Design the wheel that drives a small rotary table by hand, through a worm shaft. The datum is the outer face of the dial next to it, measured outward along the shaft.

- Shaft: 9.96 mm in diameter, running on to 45 mm. A flat 0.8 mm deep lies between 2 and 10 mm.
- The wheel butts against the dial and must come off with ordinary tools.
- It carries a crank handle 7.5 mm thick, which has an M6 stud 10 mm long.
- Cutting an arc takes 0.99 N m at the shaft for worm thread and collar, and the bearings add some friction. The hand should give no more than 60 N.
- The shaft's axis is 21 mm above the machine's table. The wheel hangs past that table's edge, so it may reach lower.
- It is also turned by its rim for fine setting, with wet hands.
- 1,500 wheels a year.

Hand force sets the size. With the handle 21 mm from the axis, 0.99 N m takes 0.99 / 0.021 = 47 N, which leaves some of the 60 N for bearing friction. Another 9 mm of rim outside the handle's axis makes the wheel 60 mm across. It reaches 9 mm below the machine table's surface, which the overhang allows. A 40 mm wheel would stay above it, but with the same rim its handle would sit at 11 mm and need 90 N.

The disc is 11 mm thick, so the 10 mm stud does not come out at the back.

The shaft's flat lies close to the dial, so a hub 24.5 mm across covers it. An M4 set screw 6 mm from the hub's end meets the middle of the flat. Its thread is about 7 mm long; through the full disc the hole would be 25 mm. A short cone joins hub and disc.

The hub is 34 mm long, which brings the disc's outer face to 34 + 11 = 45 mm, level with the shaft's end. A 15 mm hub would cover the flat too, but the wheel would end at 26 mm and 19 mm of bare shaft would stand out beside the handle. The gap between them would be 21 - 3.75 - 5 = 12 mm, too little for a finger, so the handle could not be gripped properly.

Everything but the two tapped holes is round, so it is turned from free-cutting bar, with a knurled rim for wet hands, and blackened.

CAD program (CadQuery, mm):

```python
"""Handwheel."""

import cadquery as cq

EDGE = 0.5
BIG_EDGE = 1
SHAFT_D = 10
HAND_D, HAND_T, HAND_HUB_D, HAND_HUB_L, HAND_CONE = 60, 11, 24.5, 34, 3.5  # the disc's outer face is level with the shaft's end
SET_M = 4
HAND_SET_Z = 6
HANDLE_R = 21
HANDLE_M = 6

end = HAND_HUB_L + HAND_T

# the rim is knurled on the lathe and drawn plain
wheel = (
    cq.Workplane("XZ")
    .polyline([
        (SHAFT_D / 2, 0),
        (HAND_HUB_D / 2 - EDGE, 0),
        (HAND_HUB_D / 2, EDGE),
        (HAND_HUB_D / 2, HAND_HUB_L - HAND_CONE),
        (HAND_HUB_D / 2 + HAND_CONE, HAND_HUB_L),
        (HAND_D / 2 - BIG_EDGE, HAND_HUB_L),
        (HAND_D / 2, HAND_HUB_L + BIG_EDGE),
        (HAND_D / 2, end - BIG_EDGE),
        (HAND_D / 2 - BIG_EDGE, end),
        (SHAFT_D / 2, end),
    ])
    .close()
    .revolve(360, (0, 0), (0, 1))
)

handle_hole = cq.Workplane("XY").center(-HANDLE_R, 0).circle(HANDLE_M / 2).extrude(end)
set_hole = cq.Workplane("YZ", origin=(0, 0, HAND_SET_Z)).circle(SET_M / 2).extrude(HAND_HUB_D)

result = wheel.cut(handle_hole).cut(set_hole)
```
